Two sloping arms meet high above the front of a driverless truck. The part asked for joins their ends and carries an obstacle sensor's holder on its front. Positions are from the truck's centreline and the floor.

- The arms' ends meet its rear face, with their outer sides 79.5 mm off centre, between 2,020 and 2,090 mm high.
- A 5 mm deck meets the same face, 145 mm wide, its underside at 2,047 mm.
- The sensor's holder has a flat back 4 mm thick, 112 mm wide, from 1,977 to 2,090 mm high.
- Four M6 × 12 screws hold it from the front, 30 mm each side of centre, at heights of 2,005 and 2,065 mm.
- Holder and sensor weigh about 2.4 kg and hang forward.
- The screws are driven from the front alone, with no nuts behind.
- 150 a year.

The joint needs a flat face with threads in it, so this is a single laser-cut plate of S235 with four tapped holes.

It is 8 mm thick because of the screws: M6 × 12 less the 4 mm holder leaves 8 mm, so the whole thickness is used as thread and nothing sticks out behind. The 2.4 kg in front put almost no stress on it.

The plate is 180 mm wide at the arms, which leaves 10.5 mm outside each one for a fillet weld. It runs from 1,977 to 2,090 mm, the full height of the holder, so the holder's back is supported to its edges.

Below the arms that width has no use. The lower corners slope in to about 130 mm at the bottom, which still covers the holder's flat back.

The part in build123d (millimetres):

```python
"""Nose plate."""

from build123d import *

MAST_TOP = 2090
ARM_SLIM = 70
NOSE_X = 533
NOSE_T = 8
NOSE_Z = 1977
FORK_SCREW_Z = (2005, 2065)
CUT = Mode.SUBTRACT
SIDES = (-1, 1)


def across(x):
    """Sketch in y and z; grows toward +x."""
    return Plane.YZ.offset(x)


def both(corners):
    """An outline from its half at positive u."""
    return [*corners, *[(-c[0], *c[1:]) for c in reversed(corners)]]


def outline(plane, corners):
    """A sketch through corners (u, v) or (u, v, radius)."""
    with BuildSketch(plane) as sketch:
        Polygon(*[c[:2] for c in corners], align=None)
        for u, v, *r in corners:
            if r and r[0]:
                fillet(sketch.vertices().sort_by_distance((u, v, 0))[0], r[0])
    return sketch.sketch


def slab(plane, corners, depth, mode=Mode.ADD):
    extrude(outline(plane, corners), amount=depth, dir=plane.z_dir, mode=mode)


def discs(plane, d, points, depth, mode=Mode.ADD):
    with BuildSketch(plane) as sketch:
        with Locations(*points):
            Circle(d / 2)
    extrude(sketch.sketch, amount=depth, dir=plane.z_dir, mode=mode)


def holes(plane, d, points, depth):
    discs(plane, d, points, depth, CUT)


with BuildPart() as plate:
    slab(across(NOSE_X), both([(65, NOSE_Z, 5), (90, MAST_TOP - ARM_SLIM - 5, 5), (90, MAST_TOP)]), NOSE_T)
    holes(across(NOSE_X), 6, [(s * 30, z) for s in SIDES for z in FORK_SCREW_Z], NOSE_T)

result = plate.part
```
